An energy chain, 47 mm wide, feeds a moving bridge inside a machine's hood. Design the tray that its lower run lies in.

Datum: x from the left side panel's inner face, y back from the chain's middle, z up from the surface it lies on. The right panel's inner face is at x 1,097. Each panel has holes for M4 screws at y ±12, z -12.5, and a rear flange reaching 20.5 mm inward with its front at y 25.5. The back cover starts at y 27. An arm on the bridge sweeps past at y -29.

The chain's fixed end needs two M3 threads at x 467.5, y ±10.4. The cable harness rises through a grommet for a 32 mm hole at x 36.5, y 0.

Chain and cables weigh about 1 kg. The place is dry and out of sight. Build rate: 60 a year.

A span of 1,097 mm with a light load calls for thin sheet with depth. I bend 1.5 mm 5052 aluminium to a channel 53 mm wide and 18 mm high. The lips guide the chain with 1.5 mm on each side and give the stiffness: the section has about 3,600 mm⁴, so 14 N of chain, cables and tray sag it about 1 mm. A flat strip would have only 15 mm⁴ and hang down.

The channel's front is 2.5 mm clear of the moving arm. Its lips stop 22.5 mm short of each panel, which clears the panels' rear flanges by 2 mm. Only a 45 mm wide tongue of the floor goes on to the panels, where it turns down as a tab.

The tabs and the floor have holes for clinch nuts, since 1.5 mm is too thin to tap. Laser and brake need no tooling of its own, and out of sight the sheet stays bare.

The part in FreeCAD (millimetres):

```python
"""Chain tray. A channel from one side panel to the other, with a tab at each end.

Drawn from the machine's own origin: the brief's datum is at x -548.5, y 339.5, z 713.5 here, with the axes the same way round.
"""

import FreeCAD as App
import Part
from FreeCAD import Vector

UP = Vector(0, 0, 1)
RIGHT = Vector(1, 0, 0)
SIDES = (-1, 1)
CLINCH = {3: 4.2, 4: 5.4}  # shank
WIDTH = 1100
SHEET, BEND_R = 1.5, 1.5
SKIN_X = WIDTH / 2 - SHEET
FLANGE = 22  # of the side panels; the tray's tabs hang as far below its floor
CHAIN_HOLES = 20.8
CHAIN_HOLES_AT = 14
CHAIN_TRAY_Y = (313, 366)
CHAIN_TRAY_Z = 712
CHAIN_LIP = 18
X_CHAIN_Y = sum(CHAIN_TRAY_Y) / 2
X_CHAIN_END = -67
RISER_D = 32
RISER_X = -512


def hole(d, at, way):
    """A cutter through one sheet, from the sheet's face at this point."""
    return Part.makeCylinder(d / 2, SHEET + 2, at - way, way)


def folded(points, run):
    """Sheet bent to a U: its section has its outer face on the four points."""
    a, b, c, d = points
    across = Vector(c - b).normalize() * SHEET
    along = Vector(a - b).normalize() * SHEET
    other = [a + across, b + across + along, c - across + along, d - across]
    section = Part.Face(Part.makePolygon([*points, *other[::-1], a]))
    sheet = section.extrude(run)
    for corners, radius in ((points[1:3], BEND_R + SHEET), (other[1:3], BEND_R)):
        middles = [p + run * 0.5 for p in corners]
        edges = [e for e in sheet.Edges if any(e.CenterOfMass.distanceToPoint(m) < 0.01 for m in middles)]
        sheet = sheet.makeFillet(radius, edges)
    return sheet


BEND_ZONE = BEND_R + SHEET

(front, rear), z, lips, relief = CHAIN_TRAY_Y, CHAIN_TRAY_Z, WIDTH / 2 - FLANGE - 2, BEND_ZONE + 1

channel = folded(
    [Vector(-lips, y, h) for y, h in ((front, z + CHAIN_LIP), (front, z), (rear, z), (rear, z + CHAIN_LIP))],
    Vector(2 * lips, 0, 0),
)
tabs = folded(
    [Vector(x, front + relief, h) for x, h in ((SKIN_X, z - FLANGE), (SKIN_X, z + SHEET), (-SKIN_X, z + SHEET), (-SKIN_X, z - FLANGE))],
    Vector(0, rear - front - 2 * relief, 0),
)
tray = channel.fuse(tabs).removeSplitter()

holes = [hole(RISER_D, Vector(RISER_X, X_CHAIN_Y, z), UP)]
# Holes for the clinch nuts
for s in SIDES:
    for side in SIDES:
        holes.append(hole(CLINCH[4], Vector(side * (SKIN_X - SHEET), X_CHAIN_Y + s * 12, z - 11), RIGHT * side))
    holes.append(hole(CLINCH[3], Vector(X_CHAIN_END - CHAIN_HOLES_AT, X_CHAIN_Y + s * CHAIN_HOLES / 2, z), UP))

result = tray.cut(holes).removeSplitter()
Part.show(result)
```
